This member joins the left waist rail of a single-seat multirotor's welded cage to the roof arch above it, and carries one side of the instrument panel and an edge of a nose panel. Take the waist rail's axis at the joint as datum: the arch's axis crosses 47 mm forward, 96 mm inboard and 320 mm up. Both rails are 25 mm round aluminium tube; going aft, the waist rail rises 8° and runs 14° outward, while the arch rises 32°. If a motor fails, the lift at each corner of the cage departs from its mean by about 180 N, and the member must help the arch resist that twist. It lives outdoors in rain, and 50 are needed a year.

The joint loads bend the post as well as push it, so a round tube suits it, and 6061-T6 welds to the aluminium rails. At 22 mm it is narrower than the 25 mm rails, so the ears of its copes lie on them without being cut back.

The wall is 2.5 mm. That gives a section modulus of 673 mm³, against 488 mm³ with 1.6 mm, so the same twist stresses it 27% less.

The axes lie √(47² + 96² + 320²) = 337 mm apart, and the tube is sawn to that length. Each end is then coped at its own compound angle. The copes are 25.5 mm across for the 25 mm rails, which lets the joints seat before welding.

Welding closes both ends, so a 3 mm hole in the underside, 70 mm from the lower joint, vents the tube and later drains it down to that height.

CAD program (CadQuery, mm):

```python
"""Left dash post."""

import math
import cadquery as cq

X = cq.Vector(1, 0, 0)
Z = cq.Vector(0, 0, 1)
LEFT = -1
ARMS = {"front": (-1080, 405), "rear": (1076, 580)}
RAIL_D = 25
STRUT_D = 22
COPE_PLAY = 0.5
COPE_SEAT = 0.14
WALLS = {"dash post": 2.5}
TUBE_VENT = 3
STRUT_VENT_AT = 70
POST_SETBACK = 28
NOSE_X, NOSE_Y = ARMS["front"][0] - POST_SETBACK, 118
TAIL_X, TAIL_Y = ARMS["rear"][0] + POST_SETBACK, 132
NOSE_HIGH = 474
TAIL_WAIST = 624
TAIL_ARCH = 632
NOSE_SPLAY = 0.2  # the nose widens by this much a side for each mm aft
DASH_NODE_X, DASH_TOP_X = -625, -672


def arch_point(x, z):
    return (x, NOSE_Y + (TAIL_Y - NOSE_Y) * (x - NOSE_X) / (TAIL_X - NOSE_X), z)


def nose_point(x, z):
    return (x, NOSE_Y + NOSE_SPLAY * (x - NOSE_X), z)


RAILS = {
    "arch": ([arch_point(*p) for p in ((NOSE_X, NOSE_HIGH), (DASH_TOP_X, 797), (-235, 1020), (375, 1108), (TAIL_X, TAIL_ARCH))], [500, 1800, 600]),
    "waist rail": ([nose_point(-660, 470), (-20, 368, 560), (TAIL_X, TAIL_Y, TAIL_WAIST)], [1600]),
}
STRUTS = {
    "dash post": (("waist rail", DASH_NODE_X), ("arch", DASH_TOP_X)),
}


def centre_line(corners, radii):
    """A polyline's edges, with an arc that rounds each inner corner."""
    edges, last = [], corners[0]
    for a, b, c, radius in zip(corners, corners[1:], corners[2:], radii):
        before, after = (b - a).normalized(), (c - b).normalized()
        half = before.getAngle(after) / 2
        reach, inward = radius * math.tan(half), (after - before).normalized()
        entry, leave = b - before * reach, b + after * reach
        middle = b + inward * (radius * (1 / math.cos(half) - 1))
        edges += [cq.Edge.makeLine(last, entry), cq.Edge.makeThreePointArc(entry, middle, leave)]
        last = leave
    return edges + [cq.Edge.makeLine(last, corners[-1])]


def node(name, x, side):
    """A rail's axis, as a point and a direction, where it passes x on its way aft."""
    corners, radii = RAILS[name]
    edges = centre_line([cq.Vector(cx, side * cy, cz) for cx, cy, cz in corners], radii)
    edge = next((e for e in edges if x <= e.positionAt(1).x), edges[-1])
    low, high = 0.0, 1.0
    for _ in range(30):
        middle = (low + high) / 2
        low, high = (middle, high) if edge.positionAt(middle).x < x else (low, middle)
    return edge.positionAt(low), edge.tangentAt(low)


def rod(at, way, d, depth):
    return cq.Workplane(cq.Plane(at, normal=way)).circle(d / 2).extrude(depth)


name = "dash post"
side = LEFT
(low, low_way), (high, high_way) = [node(on, x, side) for on, x in STRUTS[name]]

# The tube's own frame: z along it from its first end, x toward the run of the tube that it sits on.
way = (high - low).normalized()
frame = cq.Plane(low, low_way - way * low_way.dot(way), way)

length = (high - low).Length
part = cq.Workplane("XY").circle(STRUT_D / 2).circle(STRUT_D / 2 - WALLS[name]).extrude(length)

# The copes that fit the rails
cope_d = RAIL_D + COPE_PLAY
middle = (low + high) * 0.5
for at, rail_way in ((low, low_way), (high, high_way)):
    away = at - middle
    away = away - rail_way * away.dot(rail_way)
    seat = frame.toLocalCoords(at + away.normalized() * COPE_SEAT)
    along = frame.toLocalCoords(frame.origin + rail_way)
    part = part.cut(rod(seat - along * (3 * cope_d), along, cope_d, 6 * cope_d))

# A vent into the underside, near the lower end
up = (Z - way * way.z + (X - way * way.x) * 0.01).normalized()
vent_at = frame.toLocalCoords(low + way * STRUT_VENT_AT - up * (STRUT_D / 2))
vent_way = frame.toLocalCoords(frame.origin + up)
part = part.cut(rod(vent_at - vent_way, vent_way, TUBE_VENT, 7))

result = part
```
